This part joins a show robot's chest to its neck and carries the 1.5 kg head. Origin: the middle of the chest frames' top edge; x across, y to the back, z up.

- Frames: two upright plates, y 20.3 to 27 on either side, with pilots for 2.9 mm screws at x ±34, y ±23.6.
- Head tilt: ±15 degrees about an M5 bolt along y at x 0, z 86. The tilting hub is 21.4 mm long, centred on y 10.
- Two 15 mm piston sleeves rise from x ±50, z -28 to x ±40, z 86, at y 0. A 22 mm one rises at x 0, y -27.
- A bundle of cables climbs behind the neck at y 46 to 52.
- Room: the covers' neck opening, 140 x 136 mm, centred at y -12.
- Loads on the bolt: 220 N up or down, and 7.5 N m about z.

60 a year, indoors.

The load comes down from one bolt and has to spread to two plates 40 mm apart, past three moving pistons. That calls for a shape which changes all the way up, so I print it in PA12 powder.

A 5 mm elliptical plate of 118 x 106 mm bridges the frames and takes the four screws. From it a column tapers from 50 x 50 mm at the foot to 20 x 32 mm under the hinge, wide where the bending is greatest. It is cored with a 13 mm hole. At the top two 5 mm cheeks stand 22 mm apart, which leaves the hub 0.3 mm at each end. They hold the bolt in 5.2 mm holes.

The slanting sleeves pass through collars bored to 20.5 mm, 2.75 mm clear all round with the head straight. The front piston has a 32 mm opening, and a notch 16 mm wide at the back lets the cables pass.

CAD program (CadQuery, mm):

```python
"""Neck base. Bridges the chest frames, and carries the column and the collars round the tilt pistons.

Here z counts from the floor: the frames' top edge, z 0 in the brief, lies at z 1520. x and y are the brief's.
"""

import cadquery as cq

NECK_Y = 10
TILT_Z = 1606
PLAY = 0.3  # beside and round printed pieces that move
PUSH = 0.2  # round a hinge bolt in the cheeks that hold it
OUTER = 27
TILT_PIVOT, TILT_EYE = cq.Vector(50, 0, 1492), cq.Vector(40, 0, TILT_Z)
FRAME_TOP = 1520
NECK_SCREW = 2.9
NECK_GRIP = 5  # what the screws pass through
NECK_SPOTS = [(34, -23.6), (-34, -23.6), (34, 23.6), (-34, 23.6)]

COLUMN_Y = (NECK_Y - 16, NECK_Y + 16)
TILT_HUB = 10.7

top = FRAME_TOP + NECK_GRIP
slant = TILT_EYE - TILT_PIVOT


def on_piston(z):
    """The point at height z on the tilt piston's axis."""
    return TILT_PIVOT + slant * ((z - TILT_PIVOT.z) / slant.z)


plate = cq.Workplane("XY", origin=(0, -1, FRAME_TOP)).ellipse(59, 53).extrude(NECK_GRIP)

sections = [
    cq.Sketch()
    .rect(wide, deep)
    .vertices()
    .fillet(7)
    .reset()
    .moved(cq.Location(cq.Vector(0, y, z)))
    .faces()
    .val()
    .outerWire()
    for z, wide, deep, y in (
        (top, 50, 50, NECK_Y + 10),
        (top + 16, 32, 36, NECK_Y + 3),
        (top + 40, 22, 30, NECK_Y),
        (TILT_Z - 13, 20, 32, NECK_Y),
    )
]
column = cq.Workplane(obj=cq.Solid.makeLoft(sections))
base = plate.union(column)

# cheeks for the tilt hinge
for y0, y1 in ((COLUMN_Y[0], NECK_Y - TILT_HUB - PLAY), (NECK_Y + TILT_HUB + PLAY, COLUMN_Y[1])):
    cheek = (
        cq.Workplane("XZ", origin=(0, y0, TILT_Z))
        .moveTo(-8, -15)
        .lineTo(8, -15)
        .lineTo(8, 0)
        .threePointArc((0, 8), (-8, 0))
        .close()
        .extrude(-(y1 - y0))
    )
    base = base.union(cheek)

# collars round the tilt pistons
collar = cq.Workplane(obj=cq.Solid.makeCone(14, 12, 24, on_piston(top - 3), slant))
base = base.union(collar).union(collar.mirror("YZ"))

bore = (
    cq.Workplane(cq.Plane(origin=on_piston(FRAME_TOP - 3), xDir=(0, 1, 0), normal=slant))
    .circle(20.5 / 2)
    .extrude(50)
)
base = base.cut(bore).cut(bore.mirror("YZ"))

nod_hole = cq.Workplane("XY", origin=(0, -OUTER, FRAME_TOP)).circle(16).extrude(30)
hinge_bolt = cq.Workplane("XZ", origin=(0, -20, TILT_Z)).circle((5 + PUSH) / 2).extrude(-60)
screws = (
    cq.Workplane("XY", origin=(0, 0, FRAME_TOP - 1))
    .pushPoints(NECK_SPOTS)
    .circle((NECK_SCREW + 0.4) / 2)
    .extrude(NECK_GRIP + 2)
)
base = base.cut(nod_hole).cut(hinge_bolt).cut(screws)

# the head's loom passes behind the column
notch = (
    cq.Workplane("XY", origin=(0, 53, FRAME_TOP))
    .box(16, 34, 50, centered=(True, True, False))
    .edges("|Z")
    .fillet(5)
)
loom = cq.Workplane("XY", origin=(0, NECK_Y + 2, FRAME_TOP)).circle(6.5).extrude(62)

result = base.cut(notch).cut(loom)
```
